Each leg of our 200 g biped has two parallel shin bars, and this is the front one. It keeps the ankle plate parallel to the knee link as the knee bends. Two are needed, one per leg.

It turns on a 3.0 mm brass sleeve at each end, 35 mm apart, with a greased washer 7 mm across on its outer face. The sleeves are cut for a 1.6 mm plate. Its share of the leg's sideways bending is about 16 N mm, across the bar's thickness.

Space is tight. The bar leans forward by up to 42° at its upper end. Ahead of the lower pivot stands a bracket, whose nearest corner is 7.4 mm forward and 1.8 mm up when the ankle is level. A push rod also passes close over the upper pivot, so keep that end short.

Sideways bending decides the width, and the bracket caps it. At 42° the bracket's corner is 7.4 × cos 42° − 1.8 × sin 42° = 4.3 mm from the bar's centreline. I make the bar 7.5 mm wide, which leaves about 0.5 mm.

The material is 1.6 mm FR4, stiff for its weight and routed without tooling. Holes of 3.1 mm run on the 3.0 mm sleeves. The weakest section is beside a hole, where 4.4 mm of width remains: 6 × 16 / (4.4 × 1.6²) = 8.5 MPa, which is low for glass-epoxy.

Each end stops 3.2 mm past its pivot and is chamfered to a nose 2.8 mm wide, to keep out of the way of the push rod above. The lower end does not need this: even left square it would reach only 4.9 mm from its pivot, and the bracket is 7.4 mm ahead. But with both ends alike the bar is symmetrical, so it fits either leg and either way up.

The part in build123d (millimetres):

```python
"""Front shin. Origin on the upper pivot, at the knee. It is slim, to clear the bracket ahead of the lower pivot, and its ends taper, as the push rod passes close over the upper one."""

from build123d import *

BOARD = 1.6
SLEEVE_HOLE = 3.1
BAR = 35  # between pivots
FRONT_SHIN_W = 7.5
SHIN_NOSE = 3.2

with BuildPart() as shin:
    with BuildSketch() as outline:
        with Locations((0, -BAR / 2)):
            Rectangle(FRONT_SHIN_W, BAR + 2 * SHIN_NOSE)
        chamfer(outline.vertices(), FRONT_SHIN_W / 2 - 1.4)
        with Locations((0, 0), (0, -BAR)):
            Circle(SLEEVE_HOLE / 2, mode=Mode.SUBTRACT)
    extrude(amount=BOARD)

result = shin.part
```
